Base plate for the hub of a 16 kg six-rotor survey drone. Datum: hub centre. Arms leave at 0°, 60° and so on; battery bays lie between them, at 30°, 90° and so on.

- Six arm brackets on top: M3 threads at radius 141.5, 16 mm to either side. Each pulls outward with up to 460 N.
- A folded arm comes to rest on the plate's edge, 163.9 mm from the centre.
- Six bays on top, 88 mm wide, from radius 86 to 186; 2.9 mm tapping screws at radius 150, 47.5 mm to either side.
- Two leg brackets below: M3 at x ±86 and ±114, y ±27.
- Four payload dampers below: M4 at (±76, ±100), up to 80 N down on each.
- Circuit board 6 mm above the plate: M3 at radius 66, at the bay angles.
- Belly cover: M3 screws from below at (±46, ±54); nobody can hold a nut above.
- Leads pass within 22 mm of the centre.
- 40 a year; meltwater.

The plate is a flat pattern of holes with modest loads, so I laser-cut it from 2 mm aluminium 6061-T6 and anodise it.

An arm's 460 N goes into two M3 screws: 230 / (3 × 2) = 38 MPa of bearing pressure.

Six tongues, 92 mm wide, reach out to radius 196 and carry the bays to their mouths. Between them the edge is cut back to 163.9 mm, where the folded arms stop.

Under each bay a window 68 mm long widens from 26 to 52 mm and saves mass. At least 79 mm of plate stays between windows on each arm's line, so the pull causes only 3 MPa there.

A 50 mm hole in the middle passes the leads. The board and the belly cover get 4.2 mm seats for self-clinching standoffs and nuts, which need no spanner. These seats are drilled after cutting, because the clinched parts need a true hole. All outer corners are rounded by 5 mm.

The model, in CadQuery:

```python
"""Lower plate."""

import math
import cadquery as cq

CLEAR = {2.2: 2.5, 2.9: 3.2, 3: 3.4, 4: 4.5, 5: 5.5}
CLINCH_HOLE = 4.2  # for M3 self-clinching nuts and standoffs
PLATE = 2
ARM_ANGLES = range(0, 360, 60)
BAY_ANGLES = range(30, 360, 60)
TONGUE_R, TONGUE_HALF = 196, 46  # the lower plate under each pack
NOTCH_R = 163.9  # its edge stops the folded arm
LOWER_WINDOW = (136, 68, 52)  # radius, length and width under each bay
DUCT_D = 50  # cable way through the lower plate
STANDOFF_R = 66
HINGE_R = 160
BRACKET_BACK = -23
BRACKET_FACE = -14
BRACKET_MID = (BRACKET_BACK + BRACKET_FACE) / 2
BRACKET_SCREW_Y = 16
BAY_R = 186
BAY_LUG = (-36, 47.5)
BELLY_SCREWS = [(x, y) for x in (-46, 46) for y in (-54, 54)]
LEG_X = 96
SLAB_SCREWS = [(x, y) for x in (-10, 18) for y in (-27, 27)]
RAIL_X = 76
DAMPER_Y = 100


def sin(angle):
    return math.sin(math.radians(angle))


def cos(angle):
    return math.cos(math.radians(angle))


def swung(point, angle):
    """A point of the plane, turned about the origin."""
    return point[0] * cos(angle) - point[1] * sin(angle), point[0] * sin(angle) + point[1] * cos(angle)


def both(half):
    return -half, half


def prism(corners, height, radius):
    """A prism on the XY plane through (x, y) corners, all rounded."""
    return cq.Workplane("XY").polyline(corners).close().extrude(height).edges("|Z").fillet(radius)


LOWER_OUTLINE = [swung(p, a) for a in BAY_ANGLES for p in (
    ((NOTCH_R - TONGUE_HALF * sin(30)) / cos(30), -TONGUE_HALF), (TONGUE_R, -TONGUE_HALF),
    (TONGUE_R, TONGUE_HALF), ((NOTCH_R - TONGUE_HALF * sin(30)) / cos(30), TONGUE_HALF))]
STANDOFFS = [swung((STANDOFF_R, 0), a) for a in BAY_ANGLES]
BRACKET_HOLES = [swung((HINGE_R + BRACKET_MID, y), a) for a in ARM_ANGLES for y in both(BRACKET_SCREW_Y)]
BAY_HOLES = [swung((BAY_R + BAY_LUG[0], y), a) for a in BAY_ANGLES for y in both(BAY_LUG[1])]
SLAB_HOLES = [swung((LEG_X + x, y), a) for a in (0, 180) for x, y in SLAB_SCREWS]
DAMPER_HOLES = [(x, y) for x in both(RAIL_X) for y in both(DAMPER_Y)]


def window(r, length, width, angle):
    """A lightening window that narrows toward the hub's middle."""
    corners = [(r - length / 2, -width / 4), (r + length / 2, -width / 2), (r + length / 2, width / 2), (r - length / 2, width / 4)]
    return [swung(p, angle) for p in corners]


plate = prism(LOWER_OUTLINE, PLATE, 5)
for angle in BAY_ANGLES:
    plate = plate.cut(prism(window(*LOWER_WINDOW, angle), PLATE, 8))
for d, spots in ((DUCT_D, [(0, 0)]), (CLEAR[3], BRACKET_HOLES + SLAB_HOLES), (CLEAR[2.9], BAY_HOLES),
                 (CLEAR[4], DAMPER_HOLES), (CLINCH_HOLE, STANDOFFS + BELLY_SCREWS)):
    plate = plate.pushPoints(spots).circle(d / 2).cutBlind(PLATE)

result = plate
```
